- Holds a baffle in the mouth of a fire nozzle, on the centre line of the water.
- Behind it: an 8 mm thick three-armed support with a hub 15 mm across and a 9 mm hole.
- In front: the baffle, 17 mm thick, with a 9 mm hole and a 17.8 mm seat.
- Distance between the two seats: 152 mm. Datum: the support's front face.
- The water fills a 48 mm bore round the stem and pushes the baffle forward. Take 12 bar on that whole bore: 2,170 N.
- Fast, dirty water, sometimes drained and left wet.
- 40 a year.

The stem is a tie rod in the stream, so it should be thin, smooth and rustproof. Bright 304 bar of 12 mm needs no turning on its diameter. It is faced to 152 mm, chamfered 0.3 mm and tapped M8, 16 mm deep, at both ends.

A screw through the support and one through the baffle clamp it between flat faces, which also sets the baffle's distance. It stays inside the 15 mm hub, and takes only (12 / 48)² = 6% of the bore's area.

The weakest section is the ring round the M8 thread: π / 4 × (12² − 8²) = 63 mm². With 2,170 N it carries 35 MPa, well within 304. Both threads are alike, so it fits either way round.

The model, in CadQuery:

```python
"""Baffle stem; z runs forward along the water, and the support's front face, the brief's datum, is at z = -17."""

import math
import cadquery as cq

PITCH = {3: 0.5, 4: 0.7, 5: 0.8, 6: 1, 8: 1.25, 10: 1.5, 12: 1.75}  # ISO 261 coarse
POINT = math.tan(math.radians(31))  # height of a 118 degree drill point, by its radius
SOCKET_LENGTH = 26
SPIDER_T = 8
STEM_D = 12
SPIDER_AT = 1 - SOCKET_LENGTH
BAFFLE_AT = 135


def tapped(d, depth):
    """A blind thread below z = 0, with its core hole three pitches deeper."""
    core, floor = round(d - PITCH[d] + 0.01, 1), depth + 3 * PITCH[d]
    return (
        cq.Workplane("XZ")
        .polyline([
            (0, 0),
            (d / 2, 0),
            (d / 2, -depth),
            (core / 2, -depth),
            (core / 2, -floor),
            (0, -floor - POINT * core / 2),
        ])
        .close()
        .revolve(360, (0, 0), (0, 1))
    )


foot = SPIDER_AT + SPIDER_T
hole = tapped(8, 16)
stem = (
    cq.Workplane("XY", origin=(0, 0, foot))
    .circle(STEM_D / 2)
    .extrude(BAFFLE_AT - foot)
    .edges("%CIRCLE")
    .chamfer(0.3)
    .cut(hole.translate((0, 0, BAFFLE_AT)))
    .cut(hole.rotate((0, 0, 0), (1, 0, 0), 180).translate((0, 0, foot)))
)

result = stem
```
